Under each motor pod of a crop-spraying drone hangs a thin tube with a nozzle at its lower end. Design the piece that joins tube and pod.

Datum is the pod's mounting pad, which faces down and is 34 mm across. It has three M3 threads, evenly spaced on a 27 mm circle. The tube is 16 mm outside with a 1 mm wall, and hangs square to the pad on the same centre. Its upper end belongs 34.5 mm below the pad. A slot for the spray hose starts 69.5 mm below the pad and must stay free.

The nozzle's tip is 206 mm below the pad. Allow for a sideways push of 20 N there, from crop or hands. Chemicals run down the outside. We need 8,000 a year.

The shape is round about one axis, so it is turned from 6061-T6 bar, drilled in a jig and anodised.

A flange 34 mm across and 3 mm thick covers the pad and takes three 3.4 mm holes. Below it a 20 mm neck reaches 60 mm down, 9.5 mm short of the hose's slot. The socket is 16.2 mm in bore and 25.5 mm long, which gives the adhesive a joint longer than the tube is wide. Above it the bore narrows to 14 mm; the shoulder sets the tube's height and matches the tube's own bore.

The neck's wall round the socket is 1.9 mm. At the tube's upper end the 20 N push gives 20 x 171.5 / 447 mm³, about 8 MPa. The tube itself sees more than twice that where it leaves the neck, so the neck isn't the weak member.

The part in build123d (millimetres):

```python
"""Rod flange."""

import math
from typing import NamedTuple
from build123d import *

CLEAR = {3: 3.4, 4: 4.5, 5: 5.5}
PITCH = {3: 0.5, 4: 0.7, 5: 0.8}
BOND = 0.2  # play of a tube in its socket
POD_FOOT = 27
POD_PAD = 2.5
ROD_D = 16
ROD_TOP = -64
FLANGE_D, FLANGE_T, FLANGE_PCD, FLANGE_NECK, FLANGE_L = 34, 3, 27, 20, 60
ON_FLOOR = (Align.CENTER, Align.CENTER, Align.MIN)
DOWN = (0, 0, -1)


class Bore(NamedTuple):
    """A hole from "at" along "along". kind: drill, ream, tap (blind, depth is the thread's) or tap through."""
    at: tuple
    along: tuple
    d: float
    depth: float
    kind: str = "drill"

    @property
    def drill_d(self):
        return self.d - PITCH[self.d] if self.kind.startswith("tap") else self.d

    @property
    def drill_depth(self):
        return self.depth + (3 * PITCH[self.d] if self.kind == "tap" else 0)


def drill(bores):
    """Cuts the holes into the part that is being built."""
    for b in bores:
        with Locations(Plane(origin=b.at, z_dir=b.along)):
            Cylinder(b.d / 2, b.depth, align=ON_FLOOR, mode=Mode.SUBTRACT)
            if b.kind == "tap":
                Cylinder(b.drill_d / 2, b.drill_depth, align=ON_FLOOR, mode=Mode.SUBTRACT)


def outline(points, radius=0, plane=Plane.XY):
    """A sketch of one polygon, with its corners rounded."""
    with BuildSketch(plane) as sketch:
        with BuildLine():
            Polyline(*points, close=True)
        make_face()
        if radius:
            fillet(sketch.vertices(), radius)
    return sketch.sketch


def turned(profile):
    """Revolves a profile of (radius, z) about z."""
    revolve(outline(profile, plane=Plane.XZ), Axis.Z)


def polar(r, angle):
    return r * math.cos(math.radians(angle)), r * math.sin(math.radians(angle))


FLANGE_SCREWS = [polar(FLANGE_PCD / 2, 120 * k) for k in range(3)]
FLANGE_BORES = [Bore((x, y, 0), DOWN, CLEAR[3], FLANGE_T) for x, y in FLANGE_SCREWS]
FLANGE_SEAT = ROD_TOP + POD_FOOT + POD_PAD
FLANGE_OUTSIDE = [(FLANGE_NECK / 2 - 1, -FLANGE_L), (FLANGE_NECK / 2, -FLANGE_L + 3), (FLANGE_NECK / 2, -FLANGE_T), (FLANGE_D / 2, -FLANGE_T), (FLANGE_D / 2, 0)]
FLANGE_INSIDE = [(ROD_D / 2 - 1, 0), (ROD_D / 2 - 1, FLANGE_SEAT), ((ROD_D + BOND) / 2, FLANGE_SEAT),
                 ((ROD_D + BOND) / 2, -FLANGE_L + 0.3), ((ROD_D + BOND) / 2 + 0.3, -FLANGE_L)]

with BuildPart() as flange:
    turned(FLANGE_OUTSIDE + FLANGE_INSIDE)
    drill(FLANGE_BORES)

result = flange.part
```
